Two moulded cheeks of a toy leg's hip must be held together by a cross pin that a child can push in by hand, and in one of its two places the pin is also the hinge of the thigh. With z = 0 midway between the cheeks, the near cheek's outer face is at z = 9.4 and its hole is about 4.5 mm; the far cheek's hole is 4.6 mm up to z = -7.4 and then 3.6 mm to its outer face at z = -9.4, and the thigh, 9.4 mm wide with a 4.5 mm bore, rocks about 50° on it under up to 35 N. Each toy has twelve, so 600,000 are needed a year.

A snap pin needs no tool and no second piece. Acetal gives both the spring and a good dry bearing.

The shank is 4.3 mm, a running fit of 0.2 mm in the thigh. A 5.2 mm head stops on the near cheek. At the far end the pin steps down to a 3.4 mm neck, split by a 1.4 mm slot. Its barbs spread to 4.3 mm, so they pass the wide holes freely and have to squeeze only through the last 2 mm.

There each prong bends (4.3 - 3.6) / 2 = 0.35 mm. It is 3.7 mm long, but 1 mm thick only along the 2.3 mm neck; the 1.4 mm at its root lies in the shank and is 1.45 mm thick. The second moments of these round-backed sections are 0.155 and 0.63 mm⁴, so a force F at the barb bends the prong by F / 3E × (2.3³ / 0.155 + (3.7³ - 2.3³) / 0.63) = 46.5 F / E, and 0.35 mm takes F / E = 0.0075 mm². The strain is greatest at the step, where the outer face is 0.59 mm from the neutral axis: 0.0075 × 2.3 × 0.59 / 0.155 = 6.6%. Acetal stands up to about 8% once, but not repeatedly. The step's inside corner is sharp, however, which raises the strain there by half or more, to at least 10%, so as drawn the pin may crack at its first fitting. The shank must end 0.3 mm sooner and the corner have a 0.4 mm radius, which still lies wholly in the wide hole. With the neck 2.6 mm long, F / E = 0.35 × 3 / (2.6³ / 0.155 + (3.7³ - 2.6³) / 0.63) = 0.00633 mm² and the strain is 0.00633 × 2.6 × 0.59 / 0.155 = 6.3%; such a radius raises it by about a fifth, to 7.6%. The pin is then good for one fitting, and one that has been taken out must be replaced.

The head is slotted too, and a third slot, 4.8 mm long, lies at the middle. The thigh's outer edges still bear on solid shank. All slots point the same way, so the pin lies in the mould's parting and plain blades form them.

The model, in CadQuery:

```python
"""Hip pin."""

import cadquery as cq

HIP_ROOM = 7.4
HIP_BOSS = 9.4
HIP_PIN = (3.4, 4.3, 5.2, 1.4, 3.7)  # neck, shank and barb, head, slot, length of the prongs


def barb(neck, wide, height, z):
    """The end of a split pin, from its bearing face at z: each prong's half dome is the neck's circle moved outward, so it passes when squeezed."""
    profile = (
        cq.Sketch()
        .polygon([
            (0, z),
            (0, z - height),
            (neck / 2 - 0.8, z - height),
            (neck / 2, z - 0.4),
            (neck / 2, z),
            (0, z),
        ])
        .vertices("<Y and (not <X)")
        .fillet(0.9)
    )
    prong = (
        cq.Workplane("XZ")
        .placeSketch(profile)
        .revolve(180, (0, 0, 0), (0, 1, 0))
        .translate((0, (wide - neck) / 2, 0))
    )
    return prong, prong.mirror("XZ")


def split_pin(sizes, half, far_wall):
    """A slotted head at +z; at -z a split neck with a barb, which passes the wider holes freely. The links bear on the solid shank."""
    neck, shank, head, slot, prongs = sizes
    catch = -half - 0.15
    profile = (
        cq.Sketch()
        .polygon([
            (0, catch),
            (neck / 2, catch),
            (neck / 2, -far_wall + 0.15),
            (shank / 2, -far_wall + 0.15),
            (shank / 2, half),
            (head / 2, half),
            (head / 2, half + 0.5),
            (head / 2 - 0.9, half + 2),
            (0, half + 2),
            (0, catch),
        ])
        .vertices(">Y and (not <X)")
        .fillet(1.2)
    )
    pin = cq.Workplane("XZ").placeSketch(profile).revolve(360, (0, 0, 0), (0, 1, 0))
    for prong in barb(neck, shank, 2, catch):
        pin = pin.union(prong)
    for z0, z1 in ((catch - 3, catch + prongs), (half - 0.5, half + 3), (-2.4, 2.4)):
        pin = pin.cut(cq.Workplane("XY", origin=(0, 0, z0)).rect(8, slot).extrude(z1 - z0))
    return pin


result = split_pin(HIP_PIN, HIP_BOSS, HIP_ROOM)
```
